- Stops the ends of an alternator's field coils from flying outward at 1,500 rpm.
- Datum: the rotor's axis, and the faces of its 260 mm laminated core.
- Each of four poles has two through holes, 8.09 mm in diameter, 28 mm apart, at 80 mm height above the axis. One support lies in each.
- The coil stands 23 mm out of each core face. Its outer side, under a 0.5 mm paper washer, is at 75.5 mm height.
- Each coil end has about 0.38 kg of copper at 61 mm radius: 0.38 × 157² × 0.061 = 570 N, shared by two supports.
- Room: copper damper segments begin at 85.7 mm radius; a rectifier disc stands 33 mm from one core face.
- The coil is live, and the core is earthed.
- 3,200 a year.

Inside the core the pole's shoe holds the coil down. Its ends stand free, so something has to reach out over them. A straight rod through the pole does this at both ends at once.

The rod is 300 mm long and stands out 20 mm on each side, over most of the coil's 23 mm, and 13 mm short of the rectifier disc. Each end takes 285 N, spread over its length. At the core's face that bends it with 285 × 10 / (π × 7.94³ / 32) = 58 MPa, which C45 carries easily.

Bright bar of 7.94 mm is already round and true to size, so it is only sawn and tumbled. Tumbling takes off the burrs that could cut the coil's insulation.

The paper washer keeps the live coil off the steel, so the rod stays bright. It slides into the 8.09 mm hole with 0.15 mm of play. Varnish then fixes it there.

The part in FreeCAD (millimetres):

```python
"""Coil support. Stands out of the shoe, and keeps the coil's ends from flying outward.

The origin is the rod's own middle: midway between the core's faces, at 80 mm height above the rotor's axis. x runs along the rod.
"""

import FreeCAD as App
import Part
from FreeCAD import Vector

PX = Vector(1, 0, 0)
CORE_L = 260
SUPPORT_D = 7.938
SUPPORT_L = CORE_L + 40

diameter = SUPPORT_D
length = SUPPORT_L

bar = Part.makeCylinder(diameter / 2, length, Vector(-length / 2, 0, 0), PX)

result = bar
Part.show(result)
```
